A stack of three circuit boards, 0.55 kg in all, has to be carried partly outside the 280 mm round deck of a hanging mock-up. From the hanging axis, the boards' four M3 holes lie at x = -73.9 and 65.9 mm and y = -48.0 and -143.2 mm, and the lowest board's underside must be 6 mm above the deck. M2.5 screws into the deck are available at (±49.5, -56) and (±49.5, -84.5). The suspension is rated for five times the craft's weight, so the stack may press with 27 N. The craft is already heavy on this side, it is used indoors, and one is built a year.

The two outer board holes lie about 160 mm from the axis, 20 mm beyond the deck, so the boards cannot be screwed to the deck directly. A flat sheet under the stack bridges the gap. It is laser cut from 1.52 mm aluminium 5052-H32, 153 x 109 mm, and lies flat on the deck.

Four 4.2 mm holes take self-clinching standoffs pressed in from below. They finish flush underneath, which a screw head would not. These holes are drilled, because clinching needs a closer size than this laser cuts. The four deck screws have 2.9 mm holes.

A 70 x 76 mm window takes about 22 g off the heavy side. The metal left on either side of it is at least 37 mm wide. Each outer corner carries about 7 N, up to 24 mm past the deck's edge: 168 N mm over 14 mm³ is 12 MPa, so the thin sheet is enough without a bent edge.

The part in build123d (millimetres):

```python
"""Computer tray. Carries the board stack out past the rim."""

from build123d import *

CLEAR = {2.5: 2.9, 3: 3.4, 4: 4.5, 8: 8.4}  # clearance holes
SHEET_T = 1.52
POST_NEAR, POST_FAR = 49.5, 84.5
TRAY_POSTS = [(side * POST_NEAR, -POST_FAR) for side in (-1, 1)]
STACK_X, STACK_Y, STACK_HOLES = -4, -95.6, (139.7, 95.25)
STACK_SCREWS = [(STACK_X + sx * STACK_HOLES[0] / 2, STACK_Y + sy * STACK_HOLES[1] / 2) for sx in (-1, 1) for sy in (-1, 1)]
TRAY_L, TRAY_W, TRAY_T, TRAY_WINDOW, TRAY_CORNER = 153, 109, SHEET_T, (70, 76), 5
TRAY_SCREWS = [(side * POST_NEAR, -56) for side in (-1, 1)]
CLINCH_D = 4.2
CUT = Mode.SUBTRACT

with BuildPart() as tray:
    with BuildSketch():
        with Locations((STACK_X, STACK_Y)):
            RectangleRounded(TRAY_L, TRAY_W, TRAY_CORNER)
        with Locations((0, STACK_Y)):
            RectangleRounded(*TRAY_WINDOW, TRAY_CORNER, mode=CUT)
        with Locations(*STACK_SCREWS):
            Circle(CLINCH_D / 2, mode=CUT)
        with Locations(*TRAY_POSTS, *TRAY_SCREWS):
            Circle(CLEAR[2.5] / 2, mode=CUT)
    extrude(amount=TRAY_T)

result = tray.part
```
